Your part is the front cover of a small pump impeller: it closes the blades from below and forms the eye where coolant enters.

Datum: lower edge of the blades, on the shaft axis, z up.

- Blades: six at 60°, reaching to 32 mm radius. Each has a 1 × 0.5 mm tab pointing down at 28.5 mm radius.
- Floating seal ring: 31 mm bore, z −5.5 to −4.5. The eye runs in it at 3,500 rpm and must stay in it.
- Ring's retainer: 38 mm bore, top at z −3.6.
- Fixed plate below: z −11.8.
- Inside the eye: a spacer on the shaft, 15 mm outside; in one stage also a fixed bearing holder, 22 mm outside, up to z −6.1.

The rotor can be lifted 2.4 mm or sink 3 mm from this position. Flow is 4 m³/h of coolant with fines, up to 60 °C; a stage adds about 0.07 MPa. Seven per pump, 56,000 a year.

Disc and eye are one piece of 0.6 mm stainless 304: a blank drawn to a cup about 4 mm deep, whose floor is pierced at 21 mm and flanged down to a straight collar. That leaves no joint where the seal ring runs. The pierced edge stretches by 43%, to the collar's mean 30 mm. Flanged from a flat ring, it would start at about 17 mm, stretch by 77% and be likely to tear.

The collar is 30.6 mm outside, 0.4 mm less than the ring's bore. Inside it is 29.4 mm. Round the bearing holder that leaves 299 mm², so even there the coolant enters at 0.00111 / 0.000299 = 3.7 m/s. A 2.1 mm radius leads it from the eye outward to the blades.

The collar ends at z −7.6, which is 2.1 mm below the ring. If the rotor is lifted by its full 2.4 mm, 0.7 mm of collar is still in the ring. If it sinks 3 mm, the collar stays 1.2 mm above the fixed plate.

The disc is 64 mm across and ends with the blades. Six 1.2 mm holes take their tabs for laser welding. They are pierced with the part located on its eye, so that the eye runs true to the blades.

The part in build123d (millimetres):

```python
"""Impeller shroud. z = 0 is the disc's underside, 0.6 mm below the blades' lower edge."""

from build123d import *

IMPELLER_D = 64
SHROUD_T = 0.6
EYE_D = 30.6
EYE_H = 7
VANES = 6
VANE_T = 0.5
TAB_HOLE = 1.2
TAB_AT = (0.2, 0.8)
BLADE = (14, 25, 80, 58, 5)


def outline(points):
    """A face through corners (u, v) or (u, v, radius)."""
    with BuildSketch() as face:
        Polygon(*[p[:2] for p in points], align=None)
        for u, v, radius in [p for p in points if len(p) == 3]:
            fillet(face.vertices().sort_by_distance((u, v, 0))[0], radius)
    return face.sketch


def revolved(points):
    with BuildPart() as body:
        with BuildSketch(Plane.XZ):
            add(outline(points))
        revolve(axis=Axis.Z)
    return body.part


def sheet_section(line, t):
    """The corners of sheet that lies left of a line of (u, v, inside bend radius)."""
    ways = [(Vector(b[:2]) - Vector(a[:2])).normalized() for a, b in zip(line, line[1:])]
    near, far = [], []
    for (u, v, *bend), a, b in zip(line, ways[:1] + ways, ways + ways[-1:]):
        mitre, left = (a + b) * t / (1 + a.dot(b)), a.cross(b).Z > 0
        near.append((u, v, *[r + t * left for r in bend]))
        far.append((u - mitre.Y, v + mitre.X, *[r + t * (not left) for r in bend]))
    return near + far[::-1]


SHROUD_LINE = [(EYE_D / 2, -EYE_H), (EYE_D / 2, 0, 1.5), (IMPELLER_D / 2, 0)]


def tab_holes(vane, count):
    """Where the first count tabs of each vane stand."""
    centre, radius, start, angle, _ = vane
    tabs = [Vector(centre, 0) + Vector(radius + VANE_T / 2, 0).rotate(Axis.Z, start + share * angle) for share in TAB_AT[:count]]
    return [tuple(tab.rotate(Axis.Z, 360 * i / VANES))[:2] for tab in tabs for i in range(VANES)]


with BuildPart() as shroud:
    add(revolved(sheet_section(SHROUD_LINE, SHROUD_T)))
    with Locations(*tab_holes(BLADE, 1)):
        Hole(TAB_HOLE / 2)

result = shroud.part
```
